This is the lower of the two plates that hold an octocopter's open, draining hub together; 50 are needed a year, and every gram costs payload. Measured from the hub's centre, eight arm roots 60 mm wide stand on it at 22.5° and every 45° onward, from radius 218 to 322, each with M6 screws 24 mm either side of its centreline at radii 268 and 312 and a 10 mm dowel at radius 240, 4 mm proud with its last 1 mm chamfered, through which full thrust pulls outward with 7.4 kN. M8 bolts or studs pass at (±100, ±100), (±52, ±245) and (±243, 0); M4 studs and screws enter from above on the diagonals at radii 83 and 113, and at x = ±142 and ±218 on y = 0; cables pass through bought edge grommets for a 60 mm hole in the centre and a 50 mm hole at (0, 182), and a thin lead rises near (0, -182).

The dowels decide material and thickness. In a 4 mm plate, the dowel's chamfer leaves 3 mm to bear, and 7.4 kN on a 10 mm dowel is 7,400 / (10 × 3) = 247 MPa of bearing pressure. That is more than soft sheet such as 5052 stands, which yields near 190 MPa, while 7075-T6 yields near 500 MPa. The same 4 mm gives the M4 threads more than five turns, so they are cut straight into the plate.

The outline is laser-cut: an octagon 524 mm across flats with its corners toward the arms, and a lobe 68 mm wide at each arm that reaches radius 322 and carries the outer screws. The dowel holes are reamed to 10.05 mm in a jig, a slip fit that still places the roots.

Four windows of 72 × 74 mm between the arms save mass and let water out. A fifth at the front also passes the thin lead. All have 14 mm corners.

The model, in FreeCAD:

```python
"""Lower plate."""

import math
import FreeCAD as App
import Part
from FreeCAD import Vector

ARMS = 8
ARM_ANGLES = [180 / ARMS + 360 / ARMS * k for k in range(ARMS)]
FOLD_R = 290
CLEAR = {3: 3.4, 4: 4.5, 5: 5.5, 6: 6.6, 8: 9}  # clearance holes
LOWER_T = 4
PLATE_APOTHEM, LOBE_W, PLATE_CORNER = 262, 68, 5
LOAD_SQUARE = 200  # load mount: four M8
LOAD_POSTS = [(sx * LOAD_SQUARE / 2, sy * LOAD_SQUARE / 2) for sy in (-1, 1) for sx in (-1, 1)]
EDGE_POSTS = [(sx * 52, sy * 245) for sy in (-1, 1) for sx in (-1, 1)]
LOWER_CABLE_HOLE = 60
LOWER_WINDOW = (182, 72, 74)  # radius of the front one (the other four lie 20 farther out), radial length, width
CABLE_HOLE = 50
REAR_CABLE_HOLE = (0, LOWER_WINDOW[0])
RING_X = 32
ROOT_SCREW_Y = 24
ROOT_BOTTOM_X = (-22, 22)
DOWEL_X = -50
DOWEL_D = 10
DOWEL_HOLE = DOWEL_D + 0.05
BUS_R = (113, 83)
BUS_PILLAR_ANGLES = (45, 135, 225, 315)
CONVERTER_X = 180
CONVERTER_SCREW = 38
DIPOLE_X = 243


def polar(r, angle):
    return r * math.cos(math.radians(angle)), r * math.sin(math.radians(angle))


def on_arm(angle, r, across):
    (x, y), (u, v) = polar(r, angle), polar(across, angle + 90)
    return x + u, y + v


def round_holes(points, d):
    return [Part.makeCylinder(d / 2, LOWER_T + 2, Vector(x, y, -1)) for x, y in points]


def round_corners(solid, radius):
    """Fillet the upright edges."""
    upright = [e for e in solid.Edges if e.BoundBox.ZLength > LOWER_T / 2]
    return solid.makeFillet(radius, upright)


def hub_outline(lobe_end):
    """Octagon with a lobe over each corner."""
    half = math.radians(180 / ARMS)
    # where the sides of a lobe meet the flats of the octagon
    lobe_root = (PLATE_APOTHEM - LOBE_W / 2 * math.sin(half)) / math.cos(half)
    points = []
    for angle in ARM_ANGLES:
        for r, side in ((lobe_root, -1), (lobe_end, -1), (lobe_end, 1), (lobe_root, 1)):
            x, y = on_arm(angle, r, side * LOBE_W / 2)
            points.append(Vector(x, y, 0))
    return Part.Face(Part.makePolygon(points + points[:1]))


def window(r, angle):
    length, width = LOWER_WINDOW[1:]
    box = Part.makeBox(length, width, LOWER_T + 2, Vector(r - length / 2, -width / 2, -1))
    return round_corners(box, 14).rotated(Vector(0, 0, 0), Vector(0, 0, 1), angle)


def root_screws(xs):
    return [on_arm(angle, FOLD_R + x, s * ROOT_SCREW_Y) for angle in ARM_ANGLES for x in xs for s in (-1, 1)]


BUS_PILLARS = [[polar(r, a) for a in BUS_PILLAR_ANGLES] for r in BUS_R]
DIPOLES = [(-DIPOLE_X, 0), (DIPOLE_X, 0)]
CONVERTER_SCREWS = [(s * CONVERTER_X + t * CONVERTER_SCREW, 0) for s in (-1, 1) for t in (-1, 1)]
DOWELS = [polar(FOLD_R + DOWEL_X, a) for a in ARM_ANGLES]
LOWER_TAPS = BUS_PILLARS[0] + BUS_PILLARS[1] + CONVERTER_SCREWS  # M4


def lower_plate_blank():
    blank = hub_outline(FOLD_R + RING_X).extrude(Vector(0, 0, LOWER_T))
    blank = round_corners(blank, PLATE_CORNER)
    cuts = round_holes([(0, 0)], LOWER_CABLE_HOLE)
    cuts += [window(LOWER_WINDOW[0] + 20, angle) for angle in (45, 135, 225, 315)]
    cuts.append(window(LOWER_WINDOW[0], -90))
    cuts += round_holes([REAR_CABLE_HOLE], CABLE_HOLE)
    cuts += round_holes(root_screws(ROOT_BOTTOM_X), CLEAR[6])
    cuts += round_holes(LOAD_POSTS + EDGE_POSTS + DIPOLES, CLEAR[8])
    return blank.cut(cuts)


result = lower_plate_blank().cut(round_holes(LOWER_TAPS, 4) + round_holes(DOWELS, DOWEL_HOLE))
Part.show(result)
```
